Wanted: an end piece for a pivot pin in a robot's arm linkage. It clamps two tapered bearings' inner rings on the pin, and gives the outer shaft seal a surface to run on.

Take the link's middle plane as zero. The pin ends at 21 mm. In its end is a recess 22 mm across and 5 mm deep, with an M10 thread, 22 mm deep, in its floor. The last inner ring has a 40 mm bore and its face lies at 22 mm. The seal is made for a 50 mm shaft and sits from 22.5 to 29.5 mm; the link's side face is at 30 mm.

The piece carries no link force, only the pull of its screw. Grease lies on one side of the seal, coolant mist and iron dust on the other. We build 200 a year.

Two surfaces matter here, the face that presses the ring and the 50 mm cylinder under the seal lip, and they must run true to the pin. I turn both in one chucking with the pilot, from 42CrMo4 bar, and blacken the piece.

The pilot is 21.97 mm across and 5 mm long. It enters the recess but stops 1 mm above its floor, and the pin itself ends 1 mm below the ring's face. So the screw's whole pull goes into the bearing stack.

The 50 mm part runs from 22 to 34 mm, which covers the seal and ends 4 mm outside the link. An 11 mm hole passes the M10 screw. Its head sits in a 19 mm counterbore, 7 mm deep, with 10 mm of steel under it, pilot included. The head stands 3 mm proud.

The model, in FreeCAD:

```python
"""Lower pin cap."""

import FreeCAD as App
import Part
from FreeCAD import Vector

SLIP = 0.03
LINK_W = 30
LINK_BEARING, PIN_D = (40, 68, 19), 50  # 32008 X
LINK_SHIM = 6

PIN_IN = LINK_SHIM / 2 + LINK_BEARING[2]  # the link's bearings end this far from its middle
CAP_PILOT = (22, 5)

lead = 0.5
start, end = PIN_IN - CAP_PILOT[1], LINK_W + 4
pilot, cap = (CAP_PILOT[0] - SLIP) / 2, PIN_D / 2
bore, head = 11 / 2, 19 / 2
seat = PIN_IN + 5

# Corners (radius, z), with each outer corner broken by lead
outer = [
    (pilot - lead, start),
    (pilot, start + lead),
    (pilot, PIN_IN),
    (cap - lead, PIN_IN),
    (cap, PIN_IN + lead),
    (cap, end - lead),
    (cap - lead, end),
]
inner = [
    (bore + lead, start),
    (bore, start + lead),
    (bore, seat - lead),
    (bore + lead, seat),
    (head, seat),
    (head, end - lead),
    (head + lead, end),
]

points = [Vector(r, 0, z) for r, z in outer + inner[::-1]]
section = Part.Face(Part.makePolygon(points + points[:1]))

result = section.revolve(Vector(0, 0, 0), Vector(0, 0, 1), 360)
Part.show(result)
```
